In a wafer lifter, this shaft carries the arm in vacuum and is driven from the air side; 300 are needed a year. Heights run from its lower end. Below, it takes a spline shaft's spigot, 7.98 mm across and 10.5 mm long, with a 3 mm cross pin at 5 mm. A bellows of 0.1 mm sheet must be welded on gas-tight at 13.5 mm; its end cuff is 25 mm outside and 22 mm inside, and its folds leave 13 mm free. From 49 mm up the shaft runs through a 12 mm bore. The arm's underside rests at 122 mm. Its bore is 8 H7 and 43 mm high, and two M5 cup-point screws press 16.5 and 36 mm above that underside. The shaft sees 1.5 N m of bending, 3 N m of torque and up to 160 N of thrust.

The weld and the vacuum call for 316 stainless, turned from bar with the tailstock supporting its length. The bellows sheet is only 0.1 mm thick, so it is welded to a lip of 0.3 mm. The lip overhangs a 21 mm neck, which keeps the weld's heat in the thin edge, and a 21.96 mm register centres the cuff.

The hub is 16 mm across with an 8 mm bore 11 mm deep, so the spigot seats on its shoulder and not on its end. The hub's two walls are centred 12 mm apart, so torque puts 3 N m / 12 mm = 250 N on each side of the cross hole, about 21 MPa on 3 x 4 mm.

The stem is 10 mm, which leaves 1 mm all round in the 12 mm bore. It steps to 7.98 mm for the arm, and the step is the arm's seat. Two grooves, 7.4 mm across and 5 mm wide, take the burrs of the cup points so that the arm still slides off. Bending there is 1.5 N m / 39.8 mm³ = 38 MPa.

CAD program (CadQuery, mm):

```python
"""Output shaft."""

import cadquery as cq

LEAD = 0.3  # lead-in at bores and shaft ends
SLIP = 0.04  # play of a pilot in its bore
CASE_TOP = 12
BELLOWS_OD = 25
BELLOWS_L = 36
LIP_T, NECK_D, NECK_L, REGISTER_D, REGISTER_H = 0.3, 21, 3.2, 22, 0.3
BELLOWS_RING_T = 10
BELLOWS_RING_Z = CASE_TOP - BELLOWS_RING_T
BELLOWS_Z = BELLOWS_RING_Z - NECK_L - LIP_T - BELLOWS_L

ARM_Z = 71
SHAFT_D, TIP_D, TIP_L = 10, 8, 41.5
HUB_D, HUB_L, HUB_BORE, HUB_BORE_L = 16, 10, 8, 11
CROSS_PIN_D = 3
CROSS_PIN_H = 5
COLLAR_Z = HUB_L + NECK_L + LIP_T
SHAFT_Z = BELLOWS_Z - COLLAR_Z
SHOULDER = ARM_Z - SHAFT_Z
SET_SCREW_LEVELS, TIP_GROOVE_D, TIP_GROOVE_W = (16.5, 36), 7.4, 5  # the grooves take the burr of the cup points
TIP_FIT = TIP_D - 0.02  # f7 in the arm's H7
TIP_GROOVES = [SHOULDER + z - TIP_GROOVE_W / 2 for z in SET_SCREW_LEVELS]


def groove(rim, root, start, width):
    """The ring to cut for a groove."""
    return cq.Workplane("XY", origin=(0, 0, start)).circle(rim / 2).circle(root / 2).extrude(width)


# hub, neck, lip and register
shaft = (
    cq.Workplane("XY")
    .circle(HUB_D / 2).extrude(HUB_L)
    .faces(">Z").workplane().circle(NECK_D / 2).extrude(NECK_L)
    .faces(">Z").workplane().circle(BELLOWS_OD / 2).extrude(LIP_T)
    .faces(">Z").workplane().circle((REGISTER_D - SLIP) / 2).extrude(REGISTER_H)
    .faces(">Z").edges().chamfer(0.1)
)

# shaft and tip
shaft = (
    shaft
    .faces(">Z").workplane().circle(SHAFT_D / 2).extrude(SHOULDER - COLLAR_Z - REGISTER_H)
    .faces(">Z").workplane().circle(TIP_FIT / 2).extrude(TIP_L)
    .faces(">Z").edges().chamfer(0.5)
)
for z in TIP_GROOVES:
    shaft = shaft.cut(groove(TIP_D, TIP_GROOVE_D, z, TIP_GROOVE_W))

# hub bore, with lead-ins at the bore and the rim
shaft = (
    shaft
    .cut(cq.Workplane("XY").circle(HUB_BORE / 2).extrude(HUB_BORE_L))
    .faces("<Z").edges().chamfer(LEAD)
)

# cross pin hole, with a lead-in on the +x side
result = (
    shaft
    .copyWorkplane(cq.Workplane("YZ", origin=(HUB_D / 2, 0, CROSS_PIN_H)))
    .pushPoints([(0, 0)])
    .cskHole(CROSS_PIN_D, CROSS_PIN_D + 2 * LEAD, 90)
)
```
